A hand lever turns a steel shaft that lowers a trolley's side wheels. This part limits the lever's swing at both ends by meeting a frame beam above the shaft.

Take the shaft's centre as origin, y across and z up.

- Shaft: steel tube, 25.4 mm outside. The part turns with it.
- Beam: 38.1 mm wide and 19 mm high, parallel to the shaft. Sides at y −9.05 and +29.05, underside at z 45.4.
- A sheet floor lies on the beam, at z 64.4.
- Swing: exactly 60° between stops. From the wheels-up end, a point above the shaft moves toward −y.
- Load: 200 N at a grip 0.84 m from the shaft, against either stop.
- It's under the trolley, in spray and dirt.
- Yearly need: 60.

One beam can serve both stops if the part reaches up on either side of it in turn. So the dog has two ears on one hub: the first lies against the side at y −9.05 with the wheels up, and the second is drawn in its end position against y +29.05, then turned back by 60°. The angle lies in a single laser-cut outline, with no setting at assembly.

The load is 200 × 0.84 = 168 N m. At an ear's tip, 58 mm up, that is 2.9 kN. The first ear is 18 mm wide where it leaves the hub, 22 mm below: 64 N m on 12.7 × 18.35² / 6 = 713 mm³ gives 90 MPa. I use 12.7 mm S355 plate, which also spreads the blow on the beam's side.

The ears overlap the beam by 12.6 and 10.6 mm and stay 6 mm below the floor. The 25.6 mm hole slides over the shaft, where the dog is welded and then powder-coated.

The model, in CadQuery:

```python
"""Stop dog. One ear lies against the beam with the wheels up, the other with them down.

Drawn with the wheels up, from the shaft's centre: x here is the brief's y (across), y is its z (up), and z runs along the shaft.
"""

import cadquery as cq

SIDES = (-1, 1)
HEAVY = 12.7
TUBE = 25.4
HALF = TUBE / 2
LONG_W = 38.1
LONG_Y = 100
LIFT_Y = (-110, 212.5)
LIFT_SWING = 60

near, far = (-LONG_Y + s * LONG_W / 2 - LIFT_Y[0] for s in SIDES)


def plate(*points):
    return cq.Workplane("XY").polyline(points).close().extrude(HEAVY)


web = plate((0, 0), (0, 20), (near, 36), (near, 0))
up_ear = plate((near, -18), (near, 58), (near - 14, 56), (near - 24, 10))
down_ear = plate(
    (15, -18), (far + 20, 20), (far + 16, 49), (far, 56), (far, 38), (6, 18)
).rotate((0, 0, 0), (0, 0, 1), -LIFT_SWING)

result = (
    cq.Workplane("XY")
    .circle(24)
    .extrude(HEAVY)
    .union(web)
    .union(up_ear)
    .union(down_ear)
    .cut(cq.Workplane("XY").circle(HALF + 0.1).extrude(HEAVY))
)
```
